A deck tilts from flat to 90° about a cross pivot at its rear. This piece joins one deck beam to its pivot hub. Positions are from the pivot axis with the deck flat.

- Hub: 42 mm outside, to be welded in.
- Beam: underside 70 mm above the axis, 60 mm tall. The piece lies against its inner face.
- Cross tubes bound the space there, from 128 mm ahead to 146 mm behind.
- Force at the hub: up to 32 kN, lengthwise.
- A hull beam's edge, 15 mm ahead and 47 mm below, must be cleared at every tilt.
- A proximity sensor faces the piece 38 mm from the axis, 61° below the rearward horizontal. The steel's edge must reach the sensor's centre at 40° of tilt and not before.
- Two per deck, 400 a year.

All the requirements lie in one plane, so a laser-cut plate of 8 mm S355 does the work of bracket and sensor target together.

The eye has a 30 mm radius around a 42.4 mm hole. The hub bears on 42 × 8 mm, so 32 kN gives 95 MPa. From there the plate widens to 255 mm at the beam's underside. The force acts 70 mm lower, which makes 2.2 kN m and only 26 MPa over that length. The plate carries on 25 mm up the beam's side for welding, and stays 8 and 11 mm clear of the cross tubes.

The rear edge runs from the eye to a point 135 mm behind and 47 mm above the axis. On that line it reaches the sensor's centre at 40°, and it passes the hull beam's edge by about 7 mm with the deck upright.

The model, in OpenSCAD:

```openscad
// Deck lug.

$fn = 96;

DECK_V = [70, 132];
DECK_LUG_T = 8;
DECK_LUG_R = 30;
DECK_LUG_U = [-120, 135];
DECK_LUG_HEEL = 47;
DECK_LUG_TOP = 95;
DECK_HUB_D = 42;

front = [DECK_LUG_U[0], DECK_V[0]];
heel = [DECK_LUG_U[1], DECK_LUG_HEEL];

module lug() {
    linear_extrude(height = DECK_LUG_T, center = true)
        difference() {
            hull() {
                circle(r = DECK_LUG_R);
                polygon([heel, [heel[0], DECK_LUG_TOP], [front[0], DECK_LUG_TOP], front]);
            }
            circle(r = DECK_HUB_D / 2 + 0.2);
        }
}

lug();
```
